This part carries a robot's forearm on the inner ring of its roll bearing. Measure ahead from the ring's front face, which is 80 inside. A steel hub fills the ring and stands 3.7 beyond it as an 80 pilot, with twelve M6 threads on a 64 circle, the first at 15 degrees. Its screws must clamp the ring, not hub against flange.

A fixed ring surrounds the joint up to 13 ahead; it is 111 inside and 146 outside. In its rim, at 0 degrees and 1 behind the datum, is a 3 mm hole for the gauge that finds the joint's zero; this part needs a like hole in line with it. The forearm's rear face stands at 25. It has an 80 bore 3.3 deep and eight holes for M6 at radius 61, each 17 degrees to either side of the four quarters; those screws come from the forearm's side. A cable guard tube, 27 outside with a head of 36 × 2, passes through the middle. The joint sees 640 N m of tilt and 98 N m of torque. Yearly need: 400.

Everything here is round about one axis, so the flange is turned from 6061-T6 on both sides, then drilled and tapped.

Its rear is a neck of 91 across, which passes the fixed ring's 111 bore and lands on the inner ring. The recess for the hub's pilot is 4 mm deep against the pilot's 3.7. The 0.3 left open makes the twelve screws load the bearing ring alone.

Outside, a disc of 146 matches the fixed ring and begins at 14, which leaves a running gap of 1 mm. It is 11 thick, all of it thread for the forearm's M6 screws. By 4M/(nD), the tilt puts about 2.6 kN on the worst of those eight and 3.3 kN on the worst of the twelve.

A spigot 3 mm long centres the forearm without touching the floor of its bore. The hub screws' heads are sunk 10 mm, and a shallow seat takes the guard tube's head.

The part in CadQuery (millimetres):

```python
"""Roll flange. z = 0 is the floor of the recess for the hub's pilot, 4 ahead of the bearing ring's front face; +z points ahead, to the forearm."""

import math
import cadquery as cq


def polar(r, angle):
    return r * math.cos(math.radians(angle)), r * math.sin(math.radians(angle))


CLEAR = {6: 6.6}
POINT = math.tan(math.radians(20))  # cone of a 140 degree drill
LEAD_IN = 0.5
FIT = 0.03  # clearance of a pilot: taken off the flange's spigot, and added to its recess for the hub


def zero_mark(x, z, d=3, depth=4):
    """One of a pair across a joint: the pins of a gauge enter both only at the joint's zero."""
    return (
        cq.Workplane("XY", origin=(x, 0, z))
        .polyline([(0.2, 0), (0.2, d / 2), (-depth, d / 2), (-depth - POINT * d / 2, 0)])
        .close()
        .revolve(360, (0, 0, 0), (1, 0, 0))
    )


ROLL_D = 146
NECK_END = 196
RING_END = 222
FORE_START = 234
SW25_OUT_Z = 21

ROLL_SEAT = 170
CROSSED_BORE, CROSSED_W = 80, 16
CROSSED_AT = NECK_END - 3
INNER_SHOULDER = 45.5
NIP = 0.3  # left open between the hub's end and the flange, so that the screws clamp the bearing's inner ring, which may be 0.1 narrow, and nothing else
ROLL_OUT = ROLL_SEAT + SW25_OUT_Z
HUB_SEAT = CROSSED_AT - ROLL_OUT
HUB_PILOT = 4
HUB_T = HUB_SEAT + CROSSED_W + HUB_PILOT - NIP
ROLL_FLOOR = ROLL_OUT + HUB_T + NIP
ROLL_BACK, ROLL_FRONT, SPIGOT_D, SPIGOT_L = RING_END + 1 - ROLL_FLOOR, FORE_START - ROLL_FLOOR, 80, 3
GUARD_D = 27
GUARD_HEAD = 36
FORE_SCREWS = [polar(61, quarter + side) for quarter in range(0, 360, 90) for side in (-17, 17)]
ROLL_PROFILE = [
    (CROSSED_BORE / 2 + LEAD_IN, -HUB_PILOT),
    (INNER_SHOULDER, -HUB_PILOT),
    (INNER_SHOULDER, ROLL_BACK),
    (ROLL_D / 2 - 0.5, ROLL_BACK),
    (ROLL_D / 2, ROLL_BACK + 0.5),
    (ROLL_D / 2, ROLL_FRONT - 0.5),
    (ROLL_D / 2 - 0.5, ROLL_FRONT),
    (SPIGOT_D / 2 - FIT / 2, ROLL_FRONT),
    (SPIGOT_D / 2 - FIT / 2, ROLL_FRONT + SPIGOT_L - 0.5),
    (SPIGOT_D / 2 - 0.5, ROLL_FRONT + SPIGOT_L),
    (GUARD_HEAD / 2 + 0.2, ROLL_FRONT + SPIGOT_L),
    (GUARD_HEAD / 2 + 0.2, ROLL_FRONT + SPIGOT_L - 2),
    (GUARD_D / 2, ROLL_FRONT + SPIGOT_L - 2),
    (GUARD_D / 2, 0),
    ((CROSSED_BORE + FIT) / 2, 0),
    ((CROSSED_BORE + FIT) / 2, LEAD_IN - HUB_PILOT),
]

flange = cq.Workplane("XZ").polyline(ROLL_PROFILE).close().revolve(360, (0, 0, 0), (0, 1, 0))

# screws to the hub
flange = (
    flange.faces(">Z")
    .workplane(origin=(0, 0, 0))
    .polarArray(64 / 2, 15, 360, 12)
    .cboreHole(CLEAR[6], 11, 10)
)

# M6 threads for the forearm
flange = (
    flange.faces(">Z")
    .workplane(offset=-SPIGOT_L, origin=(0, 0, 0))
    .pushPoints(FORE_SCREWS)
    .hole(6)
)

flange = flange.cut(zero_mark(ROLL_D / 2, (ROLL_BACK + ROLL_FRONT) / 2))

result = flange
```
